- Surrounds a mast where it slides out of a robot's sloping top cover, and carries a 2 mm rubber wiper against drips.
- Datum: the mast's axis, heights from the floor.
- Mast: 180 × 82 mm; front and back flats 106 mm wide, flanks 58 mm, bevels between, 5 mm corner radii. It travels 400 mm and may stray 1 mm.
- The top cover, 3 mm thick, meets the collar at about z = 982 in front and 979 behind. Its opening is cut to suit.
- A steel bar below ends at z = 948.
- Over the collar the head comes down to z = 1062, and its camera pod, just ahead of the collar, to 1048; leave 25 mm for a finger.
- No load but wiping.
- 120 a year.

The mast may stray 1 mm, so I leave 1.5 mm all round and let the wiper narrow the gap. The ring follows the mast's bevelled outline with a 5 mm wall, 193 × 95 mm outside.

It runs from z = 950 to 1016. That clears the steel bar by 2 mm, gives the sloping cover a bonding face at every point round the ring, and keeps 46 mm to the lowered head above it. The camera pod ahead of it stays 32 mm higher than the rim, so a finger has room there too.

The wiper lies in a step at the top, 2 mm deep and 2.7 mm wide, flush with the rim. The wall left beside it is 2.3 mm, less a 1 mm chamfer at the edge. That is thin but unloaded.

ASA is printed upright, where the constant section needs no supports, and then sanded and painted.

The model, in build123d:

```python
"""Collar, built round the mast's axis; z = 0 is its foot, 950 mm above the floor."""

from build123d import *

MAST_W = 180
MAST_D = 82
MAST_FACE = 106
MAST_SIDE = 58
COLLAR_Z, COLLAR_TOP, COLLAR_PLAY, COLLAR_WALL = 950, 1016, 1.5, 5
WIPER_T = 2


def mast_view(grow=0):
    """Plan of the mast, moved outward by grow: flat faces, bevels and flat flanks."""
    corners = [(MAST_FACE / 2, -MAST_D / 2), (MAST_W / 2, -MAST_SIDE / 2), (MAST_W / 2, MAST_SIDE / 2), (MAST_FACE / 2, MAST_D / 2)]
    with BuildSketch() as sketch:
        Polygon(*corners, *[(-x, -y) for x, y in corners], align=None)
        fillet(sketch.vertices(), 5)
        if grow:
            offset(amount=grow)
    return sketch.sketch


with BuildPart() as part:
    extrude(mast_view(COLLAR_PLAY + COLLAR_WALL), COLLAR_TOP - COLLAR_Z)
    chamfer(part.edges().group_by(Axis.Z)[-1], 1)
    extrude(mast_view(COLLAR_PLAY), COLLAR_TOP - COLLAR_Z, mode=Mode.SUBTRACT)
    with BuildSketch(Plane.XY.offset(COLLAR_TOP - COLLAR_Z)):  # seat of the wiper
        add(mast_view(COLLAR_PLAY + 2.7))
    extrude(amount=-WIPER_T, mode=Mode.SUBTRACT)

result = part.part
```
